A six-axis arm stands on a vehicle's cabinet, on a 6 mm aluminium deck that is too thin to hold it. This part lies under the deck and passes the arm's forces into the frame.

All positions are from the arm's axis, x to the rear, y to the right:
- Arm foot: four M8 screws from above on a 170 mm circle, at 45 degrees to the axes. Cables come up through a 40 mm hole on the axis.
- Frame of 40 mm steel tube: side rails that begin at x = -42, with inner faces at y = -101.5 and 459.5, a cross rail with its face at x = 108. The deck lies on top of rails and part alike.
- The cabinet's shell curves in at the front corners, about x = -111 there.
- One M4 deck screw at (-57, 379).
- A driver must reach four bolts far below, at x = -37 and 23, y = -82.5 and 440.5.
- Moment from the arm: up to 400 N m, any direction. 200 a year.

The frame is steel tube, so a steel plate can be welded in flush with it: S235, 12 mm, laser-cut to 215 x 561 mm and welded to both side rails and the cross rail.

The moment pulls hardest when it acts across a diagonal, on one screw 170 mm from the opposite one: 400 / 0.17 = 2,350 N, which an M8 thread through 12 mm of steel takes. No nuts have to be held from inside the cabinet.

Beside the foot the plate is solid. Further on, a window of 130 x 210 mm saves weight and leaves two 42.5 mm strips. At its near edge about 228 N m remain if only the side rails carry, over 2,040 mm³: 112 MPa, half of yield.

Four 20 mm holes let the driver through. The front corners are cut off by 30 mm, since square ones would come within about 4 mm of the shell.

The part in CadQuery (millimetres):

```python
"""Arm plate. x and y are the vehicle's, with the arm's axis at ARM_AT; z = 0 is the underside."""

import cadquery as cq

CAB_HALF = 322
SHEET = 1.5
TUBE = 40
POST_X = 350
POST_FOOT = (84, 74)
POST_Y = CAB_HALF - SHEET - TUBE / 2
ARM_PLATE_X = (-450, -235)
ARM_PLATE_T = 12
DECK_SCREW = (-400, 200)
ARM_AT = (-343, -179)
FOOT_PCD = 170

CABINET_BOLT_Y = POST_Y - POST_FOOT[1] + TUBE / 2 + 15
CROSS_L = 2 * POST_Y - TUBE
CABLE_HOLE = 40

x0, x1 = ARM_PLATE_X
window = cq.Sketch().rect(130, 210).vertices().fillet(30)

result = (
    cq.Workplane("XY", origin=(x0, 0, 0))
    .box(x1 - x0, CROSS_L, ARM_PLATE_T, centered=(False, True, False))
    .edges("|Z and <X")
    .chamfer(30)
    .faces(">Z")
    .workplane(origin=(ARM_AT[0], ARM_AT[1], 0))
    .hole(CABLE_HOLE)
    # M8 for the arm's foot
    .faces(">Z")
    .workplane(origin=(ARM_AT[0], ARM_AT[1], 0))
    .polarArray(FOOT_PCD / 2, 45, 360, 4)
    .hole(8)
    .faces(">Z")
    .workplane(origin=(-POST_X, 0, 0))
    .rarray(60, 2 * CABINET_BOLT_Y, 2, 2)
    .hole(20)  # lets the driver through
    # M4 for the deck
    .faces(">Z")
    .workplane(origin=(DECK_SCREW[0], DECK_SCREW[1], 0))
    .hole(4)
    .faces(">Z")
    .workplane(origin=((x0 + x1) / 2, 65, 0))
    .placeSketch(window)
    .cutThruAll()
)
```
